Background: a heat sink is pressed onto a large chip by four sprung screws that pass through the circuit board. Without support the board would bow, and the chip's solder joints with it. This part lies under the board and takes the pull.

Requirements, from the chip's centre:

- Screws at x = ±35.65 and y = ±35, each pulling up with 33 N for the card's whole life.
- Each screw ends in a threaded M3 standoff that is clinched into this part through a 4.2 mm hole.
- Capacitors under the chip fill a field 36 mm square; keep clear of it.
- 3 mm of height is free under the board, of which an insulating film takes 0.25 mm.
- Air at up to 60 °C passes by.
- Four are used on each card, 16,000 a year.

A frame does this job: stiff between the screws and open over the capacitors. It is laser-cut from 2 mm galvanised steel DX51D and tumbled to take off the burrs. With the film it fills 2.25 of the 3 mm.

The outside is 84.3 × 83 mm, which leaves 6.5 mm from each hole's centre to the edge for clinching. The window is 40 mm square with 3 mm corner radii, 2 mm clear of the capacitors on each side.

The weakest line runs across the window's middle. Two screws pull up with 66 N at 35.65 mm from it. The board pushes back with as much along the window's edge; spread evenly, that acts 15 mm from the line on average. 43 mm of steel resists: 66 × (35.65 − 15) / (43 × 2² / 6) = 48 MPa. A 1 mm plate would see four times that, about 190 MPa, and bend eight times as far.

CAD program (OpenSCAD, mm):

```openscad
// Back plate.

$fn = 96;

SIDES = [1, -1];  // right, left
CLINCH_HOLE = 4.2;
CHIP_OFF = 10.35;
SINK_SCREWS = [for (a = SIDES, b = SIDES) [CHIP_OFF + 35.65 * a, 35 * b]];
BACK_T = 2;
BACK_RIM = 6.5;
BACK_WINDOW = 40;

module rounded_rect(size, r) {
    offset(r = r)
        offset(delta = -r)
            square(size, center = true);
}

module back_plate(hole) {
    x = SINK_SCREWS[0][0] - CHIP_OFF;
    y = SINK_SCREWS[0][1];

    linear_extrude(BACK_T)
        difference() {
            rounded_rect([2 * (x + BACK_RIM), 2 * (y + BACK_RIM)], 4);
            rounded_rect([BACK_WINDOW, BACK_WINDOW], 3);
            for (a = SIDES, b = SIDES)
                translate([a * x, b * y])
                    circle(d = hole);
        }
}

back_plate(CLINCH_HOLE);
```
